A tapping chuck's floating socket is held in its body by this part, which also leads 20 bar coolant through the socket to the collet and takes a pull of up to 325 N. It seats on the body, with M6x0.75 thread from 1.4 to 7.4 mm behind the seat and a 5x1 O-ring in a 6.6 mm bore between; ahead of the seat come a 5.8 mm squeezed rubber ring, the socket's 7 mm web with a 9.3 mm bore, and a second ring squeezed to 5.7 mm, both of 9.1 mm bore. The socket's 13.5 mm pocket opens there into a 16 mm chamber and must stop on this part after 0.5 mm, the collet's end lies at 24.5 mm and its 3.8x1.5 O-ring at 27.25 mm, both moving 0.5 mm each way, and the fitter reaches in through a 19 mm bore, 2,000 times a year.

One hollow shoulder screw does both jobs. Its 9 mm stem is 18.5 mm long, the sum of the two squeezed rings and the web, so tightening it sets the preload without any adjusting. A flange 15.5 mm across and 2 mm thick carries the front ring and catches the socket's shoulder.

An 8 mm hexagon ahead of the flange takes a socket key through the 19 mm bore. It ends 1 mm from the collet, which leaves 0.5 mm at full push. The nozzle beyond is only 4 mm across, so 20 bar pushes the collet out with just 25 N. Its tip tapers to 3.2 mm to enter the O-ring.

The 2.5 mm bore leaves 14.7 mm² at the 5 mm neck. Tightening to 3 N m pulls with about 2,500 N, or 170 MPa, which tempered 42CrMo4 bears easily. It is turned from bar, drilled from both ends and nickel plated against the coolant.

The model, in FreeCAD:

```python
"""Retainer."""

import math

import FreeCAD as App
import Part
from FreeCAD import Vector

BREAK = 0.3
FLOOR_R = 0.5
STUD_D = 6
STUD_L = 8
STUD_CHAMFER = 0.5
STEM_SEAL = (5, 1)
STEM_GLAND_W = 1.4
STEM_D, STEM_L, STEM_BORE, STOP_D, STOP_T, HEX_AF, HEX_L = 9, 18.5, 2.5, 15.5, 2, 8, 3
NOZZLE_D, NOZZLE_L, NOZZLE_TIP_D, NOZZLE_LEAD = 4, 7, 3.2, 1.2
HEX_TOP = -STEM_L - STOP_T
NOZZLE_END = HEX_TOP - HEX_L - NOZZLE_L


def turned(*corners):
    """Revolves a half section of corners (diameter, z)."""
    points = [Vector(d / 2, 0, z) for d, z in corners]
    section = Part.Face(Part.makePolygon(points + points[:1]))
    return section.revolve(Vector(0, 0, 0), Vector(0, 0, 1), 360)


neck, root = STEM_SEAL[0], HEX_TOP - HEX_L

# stud, stem and stop flange
stem = turned((0, STUD_L), (STUD_D - 2 * STUD_CHAMFER, STUD_L), (STUD_D, STUD_L - STUD_CHAMFER), (STUD_D, STEM_GLAND_W),
              (neck, STEM_GLAND_W), (neck, 0), (STEM_D - BREAK, 0), (STEM_D, -BREAK), (STEM_D, -STEM_L),
              (STOP_D, -STEM_L), (STOP_D, HEX_TOP), (0, HEX_TOP))
floor_edges = [e for e in stem.Edges
               if isinstance(e.Curve, Part.Circle)
               and abs(e.Curve.Radius - STEM_D / 2) < 1e-4
               and abs(e.Curve.Center.z + STEM_L) < 1e-4]
stem = stem.makeFillet(FLOOR_R, floor_edges)

hex_r = HEX_AF / 2 / math.cos(math.radians(30))
hex_points = [Vector(hex_r * math.cos(math.radians(60 * i)), hex_r * math.sin(math.radians(60 * i)), HEX_TOP)
              for i in range(6)]
hexagon = Part.Face(Part.makePolygon(hex_points + hex_points[:1])).extrude(Vector(0, 0, -HEX_L))

# nozzle
nozzle = turned((0, root), (NOZZLE_D + 2 * BREAK, root), (NOZZLE_D, root - BREAK), (NOZZLE_D, NOZZLE_END + NOZZLE_LEAD),
                (NOZZLE_TIP_D, NOZZLE_END), (0, NOZZLE_END))

bore = Part.makeCylinder(STEM_BORE / 2, STUD_L - NOZZLE_END + 2, Vector(0, 0, NOZZLE_END - 1))

result = stem.fuse(hexagon).fuse(nozzle).cut(bore).removeSplitter()
Part.show(result)
```
